In a robot's wrist, a shaft with a bevel gear on its front end enters an aluminium casting from the rear. The gear is 63.5 mm across and larger than its bearing. Design the part that holds the bearing in the casting and lets shaft, bearing and gear go in as one unit.

Distances are from the casting's rear face, forwards.

- Casting: bore of 75 mm to a depth of 6, then 66 mm to a depth of 60. Its wall ends sooner, at 39 to 49 mm round the bore, where the gear chamber opens.
- Bearing: double-row, 30 × 55 × 19, from 34 to 53 mm. It must be held endwise, with a 0.5 mm shim in front.
- Shaft behind the bearing: up to 43 mm thick, turning.
- The gear's teeth begin at 63 mm.
- Gear thrust: up to 0.9 kN.
- A flat flange closes the rear face.
- Gear oil; the casting warms in use.
- 1,500 a year.

Since the gear is wider than the bearing, the casting's bore has to pass the gear, and a sleeve fills the difference. It is 58 mm long, with 5.5 mm of wall round the bearing.

It is C45, turned from tube, with seat and bore cut in one chucking so that the gear runs true to the casting. The outside is 66.06 mm, a press fit. Aluminium grows away from steel by about 0.03 mm on this diameter over 40 K, so the nominal fit stays tight. Cold, the press also closes the rear of the bearing seat by up to 0.03 mm, with the bearing already in it. At 55.00 mm the seat would squeeze a bearing that has only 0.01 mm of end play, so it is bored to between 55.03 and 55.05 mm. In front, where the casting doesn't grip, this leaves the bearing's outer ring up to 0.06 mm of play; the gear's load doesn't turn with the shaft, so that ring may sit loosely.

A 74 mm collar, 6 mm thick, seats in the casting's wider bore and is trapped by the rear flange. Inside, the 55 mm bore ends at a 3.5 mm shoulder behind the bearing. The 48 mm hole beyond clears the shaft by 2.5 mm. A circlip groove in front holds shim and bearing, with 4 mm of wall left outside it.

The model, in FreeCAD:

```python
"""Input sleeve. z runs rearwards: the casting's rear face is at z = 97, and the sleeve's front end at z = 39."""

import FreeCAD as App
import Part
from FreeCAD import Vector

BORE_CLIPS = {55: (58, 2)}  # DIN 472: groove, thickness
BEARINGS = {"3006": (30, 55, 19)}  # ISO 15
SHIM_T = 0.5
CHAMFER = 0.5
FORK_REAR = -360
A5_BEVEL_X = -263
BEVEL_BACK = 44
SLEEVE_D = 66
SLEEVE_NOSE = 39
SEAT_PLAY = 0.04  # the bearing's seat is bored to 55.03 to 55.05, as the press closes its rear by up to 0.03

NECK_L = A5_BEVEL_X - FORK_REAR
CLIP_Z = BEVEL_BACK - SHIM_T
SEAT_END = BEVEL_BACK + BEARINGS["3006"][2]
FLANGE_Z = NECK_L - 6

sleeve_r = (SLEEVE_D + 0.06) / 2
flange_r = 74 / 2
seat_r = (55 + SEAT_PLAY) / 2
bore_r = 48 / 2


def profile(points):
    """A half section (radius, height) to revolve about Z."""
    points = [Vector(r, 0, z) for r, z in points]
    return Part.Face(Part.makePolygon(points + points[:1]))


outside = [
    (sleeve_r - CHAMFER, SLEEVE_NOSE),
    (sleeve_r, SLEEVE_NOSE + CHAMFER),
    (sleeve_r, FLANGE_Z),
    (flange_r - CHAMFER, FLANGE_Z),
    (flange_r, FLANGE_Z + CHAMFER),
    (flange_r, NECK_L - CHAMFER),
    (flange_r - CHAMFER, NECK_L),
]
inside = [
    (seat_r + CHAMFER, SLEEVE_NOSE),
    (seat_r, SLEEVE_NOSE + CHAMFER),
    (seat_r, SEAT_END),
    (bore_r + CHAMFER, SEAT_END),
    (bore_r, SEAT_END + CHAMFER),
    (bore_r, NECK_L - CHAMFER),
    (bore_r + CHAMFER, NECK_L),
]
sleeve = profile(outside + inside[::-1]).revolve(Vector(0, 0, 0), Vector(0, 0, 1), 360)

# The groove of a circlip that bears at CLIP_Z, against the groove's far flank
root, thickness = BORE_CLIPS[55]
groove = Part.makeCylinder(root / 2, thickness + 0.1, Vector(0, 0, CLIP_Z - thickness))

result = sleeve.cut(groove)
Part.show(result)
```
